- Closes the electronics bay on top of a survey drone's foam fuselage, flush with the skin. Opened by hand, outdoors. 400 a year.
- Datum: centre of the recess's front edge, on its seat.
- Recess: 130 mm wide in front, 116 mm at the rear, 121 mm long, upright walls, 18 mm corners. The bay's opening starts 7 mm inside the front and rear edges, and is 112 mm wide narrowing to 102.
- Skin on the centreline: about 28 mm above the seat in front, 22 mm at the rear.
- The rear wall has a pocket 77 mm wide, 4.5 mm deep and 5.5 mm high, on the seat.
- A sprung latch, 10.6 mm wide and 27 mm long, lies level behind the front edge, its top 7 mm lower than the skin at that edge (5.5 mm over the front 4 mm). Its bolt, 4 mm wide, comes out through the lid's front face and reaches 3 mm past the edge into a catch in the recess's wall. Its knob, 6.8 x 3.6 mm, comes up through the skin 6 mm behind the edge and slides 4.5 mm back.
- The lid swings up about its rear edge. Shutting takes about 12 N.

The lid continues a foam fuselage, so I mould it in the same EPO bead foam. It's thick enough to need no frame, and the steam mould can part at the seat. A 0.3 mm gap runs all round.

At the rear a tongue 76 mm wide and 5 mm thick slips into the pocket, so only the front needs a latch. Swinging about the rear edge carries the lower front edge forward: from 121 mm ahead and 22 mm below the pivot it reaches √(121² + 22²) = 123 mm, 2 mm too far for a 0.3 mm gap. I therefore slope the front face back by 3 mm over its lowest 12 mm, and the mould's parting line steps up there.

The latch's pocket opens downward and is 0.2 mm wider than its case, so the latch is glued in from below. It lies level while the skin falls toward the rear, so the foam over most of it thins from 6.8 mm to 5.7 mm. A 7.6 x 8.8 mm slot through the skin gives the knob its travel.

The model, in build123d:

```python
"""Avionics hatch, drawn where it lies in the aircraft.

x runs to the right, y toward the nose, z up; the brief's datum is at (0, -243, 152).
"""

import math
from bisect import bisect
from functools import cache
from itertools import accumulate
from build123d import *

HULL = [
    (243, 22, 80, 124, 102, 2.1, 2.1), (241, 33, 68, 134, 102, 2.2, 2.2), (233, 49, 49, 150, 101, 2.3, 2.3),
    (218, 62, 32, 163, 100, 2.4, 2.5), (190, 75, 17, 175, 100, 2.5, 2.6), (140, 86, 7, 183, 100, 2.6, 2.8),
    (70, 93, 4, 187, 100, 2.8, 2.9), (-10, 97, 5, 186, 100, 3.0, 2.9), (-70, 98, 11, 185, 100, 3.0, 2.9),
    (-150, 98, 12, 183, 100, 2.9, 2.9), (-230, 98, 10, 181, 100, 2.7, 2.8), (-310, 95, 12, 177, 100, 2.6, 2.8),
    (-390, 86, 22, 172, 102, 2.5, 2.7), (-470, 71, 37, 167, 108, 2.5, 2.6), (-550, 56, 53, 162, 114, 2.5, 2.5),
    (-630, 42, 68, 158, 120, 2.5, 2.4), (-710, 32, 85, 153, 124, 2.4, 2.3), (-790, 23, 101, 149, 126, 2.3, 2.2),
    (-812, 19, 107, 146, 127, 2.1, 2.1), (-823, 12, 116, 140, 128, 2.0, 2.0), (-827, 4, 124, 132, 128, 2.0, 2.0)]
SEAM = 0.3  # gap round a hatch
HATCHES = {
    "main": (162, [(30, 163, 24), (59, 10, 500), (66, -197, 20)], [(26, 156, 18), (54, 10, 100), (57, -30, 100), (57, -190, 8)]),
    "avionics": (152, [(65, -243, 18), (58, -364, 18)], [(56, -250, 10), (51, -357, 10)]),
    "compass": (148, [(23, -518, 8), (21, -608, 8)], [(18, -523, 4), (16, -603, 4)])}
TONGUE, TONGUE_T = 4, 5  # at the rear of each hatch
HATCH_BEVEL = (3, 12)  # under the front edge, which swings out about the rear seam
CASE_Z = (-13.8, -7)
CASE_L = 27
CASE_HALF = 5.3
BOLT_HALF = 3.5
BOLT_Y = (-14, -4)
BOLT_TRAVEL = 4.5
BRIDGE_T = 1.5  # the case's bridge, ahead of the bolt's shoulders, holds its nose down
KNOB_Y = -6


def at_z(z):
    return Plane.XY.offset(z)


def outline(corners, plane=Plane.XY):
    """A sketch through corners (a, b) or (a, b, radius)."""
    if sum(p[0] * q[1] - q[0] * p[1] for p, q in zip(corners, [*corners[1:], corners[0]])) < 0:
        corners = corners[::-1]
    spots, bends, edges = [Vector(c[0], c[1]) for c in corners], [], []
    for i, corner in enumerate(corners):
        here, radius = spots[i], corner[2] if len(corner) > 2 else 0
        back, on = (spots[i - 1] - here).normalized(), (spots[(i + 1) % len(spots)] - here).normalized()
        half = math.radians(back.get_angle(on)) / 2
        reach = radius / math.tan(half)
        bends.append((here + back * reach, radius and here + (back + on).normalized() * (radius / math.sin(half) - radius), here + on * reach))
    for (start, crown, end), following in zip(bends, [*bends[1:], bends[0]]):
        if isinstance(crown, Vector):
            edges.append(Edge.make_three_point_arc(start, crown, end))
        if (following[0] - end).length > 1e-6:
            edges.append(Edge.make_line(end, following[0]))
    return plane * Face(Wire(edges))


def both(half, grow=0):
    """The corners of an outline that is symmetric about its second axis, from one half; grow moves a plain one outward."""
    ends = {0: 1, len(half) - 1: -1} if half[0][1] > half[-1][1] else {0: -1, len(half) - 1: 1}
    half = [(c[0] + grow, c[1] + grow * ends.get(i, 0), *(r + grow for r in c[2:])) for i, c in enumerate(half)]
    return [*half, *((-c[0], *c[1:]) for c in reversed(half))]


def about(size, middle=0):
    return middle - size / 2, middle + size / 2


def rect(a, b, radius=0, plane=Plane.XY):
    return outline([(a[0], b[0], radius), (a[1], b[0], radius), (a[1], b[1], radius), (a[0], b[1], radius)], plane)


def block(x, y, z):
    return Solid.make_box(abs(x[1] - x[0]), abs(y[1] - y[0]), abs(z[1] - z[0]), Plane((min(x), min(y), min(z))))


def prism(sketch, way):
    return Solid.extrude(sketch, Vector(way))


def tapered(*sketches):
    return Solid.make_loft([s.outer_wire() for s in sketches], ruled=True)


def cut(*solids):
    add(list(solids), mode=Mode.SUBTRACT)


def eased(rows, count):
    """Rows at even steps, on curves that pass through the given ones and never overshoot them."""
    steps = [math.hypot(b[0] - a[0], max(abs(v - u) for u, v in zip(a[1:4], b[1:4]))) for a, b in zip(rows, rows[1:])]
    rates = [[(v - u) / h for u, v in zip(a, b)] for a, b, h in zip(rows, rows[1:], steps)]
    slopes = [rates[0], *([2 * p * q / (p + q) if p * q > 0 else 0 for p, q in zip(a, b)] for a, b in zip(rates, rates[1:])), rates[-1]]
    out = []
    for i in range(count):
        s, k = i * sum(steps) / (count - 1), 0
        while k < len(steps) - 1 and s > steps[k]:
            s, k = s - steps[k], k + 1
        t, h = s / steps[k], steps[k]
        out.append([(1 + 2 * t) * (1 - t) ** 2 * a + t * (1 - t) ** 2 * h * p + t * t * (3 - 2 * t) * b + t * t * (t - 1) * h * q
                    for a, b, p, q in zip(rows[k], rows[k + 1], slopes[k], slopes[k + 1])])
    return out


def row_at(rows, station):
    fine = sorted(eased(rows, 200))
    k = min(max(bisect([r[0] for r in fine], station), 1), len(fine) - 1)
    t = (station - fine[k - 1][0]) / (fine[k][0] - fine[k - 1][0])
    return [a + t * (b - a) for a, b in zip(fine[k - 1], fine[k])]


def hull_section(y, half, belly, crown, mid, above, below):
    edges, parts = [], 14
    for high, power, side in ((crown - mid, above, 1), (belly - mid, below, -1)):
        turns = [k * math.pi / 400 for k in range(401)]
        fine = [Vector(side * half * math.copysign(abs(math.cos(t)) ** (2 / power), math.cos(t)), y, mid + high * round(math.sin(t), 12) ** (2 / power)) for t in turns]
        run = [0, *accumulate((b - a).length for a, b in zip(fine, fine[1:]))]
        spots = [(bisect(run, s := run[-1] * k / parts) - 1, s) for k in range(1, parts)]
        points = [fine[0], *(fine[i] + (fine[i + 1] - fine[i]) * ((s - run[i]) / (run[i + 1] - run[i])) for i, s in spots), fine[-1]]
        ways = [Vector(0, 0, w * side * run[-1] / parts) for w in (1, -1)]
        edges.append(Edge.make_spline(points, ways, parameters=list(range(parts + 1)), scale=False))
    return Wire(edges)


@cache
def hull():
    return Solid.make_loft([hull_section(*row) for row in eased(HULL, 56)])


LATCHES = {name: Location((0, edge[0][1], row_at(HULL, edge[0][1])[3])) for name, (_, edge, _) in HATCHES.items()}


def tongue(edge, seat, grow=0.0, side=1):
    """At the rear edge of a hatch, on its seat."""
    half, y = edge[-1][0] - edge[-1][2] - 2 + grow, edge[-1][1]
    return block((-half, half), (y - TONGUE - grow, y + 3), (seat, seat + side * (TONGUE_T + grow)))


def latch_pocket(name):
    across_case = about(2 * CASE_HALF + 0.2)
    return [LATCHES[name] * block(across_case, (-CASE_L - 0.2, 1), (-40, CASE_Z[1])).fuse(block(across_case, (BOLT_Y[1] - 0.1, 1), (-40, CASE_Z[1] + BRIDGE_T))),
            LATCHES[name] * prism(rect(about(2 * BOLT_HALF + 0.6), (KNOB_Y - BOLT_TRAVEL - 2.2, KNOB_Y + 2.1), 1, at_z(CASE_Z[1] - 1)), (0, 0, 20))]


def hatch_bevel(name):
    """What lies ahead of the slanted face under a hatch's front edge."""
    seat, edge, _ = HATCHES[name]
    back, high = HATCH_BEVEL
    plan = lambda shift, z: outline(both([(edge[0][0], edge[0][1] - shift, edge[0][2]), *edge[1:]], -SEAM + 0.1), at_z(z))
    return block((-80, 80), (edge[0][1] - edge[0][2], edge[0][1] + 1), (seat - 1, seat + high)) - tapered(plan(back * (1 + 1 / high), seat - 1), plan(0, seat + high))


name = "avionics"

seat, edge, _ = HATCHES[name]
with BuildPart() as lid:
    add(hull())
    extrude(outline(both(edge, -SEAM), at_z(seat)), 50, mode=Mode.INTERSECT)
    add(tongue(edge, seat))
    cut(hatch_bevel(name), *latch_pocket(name))

result = lid.part
```
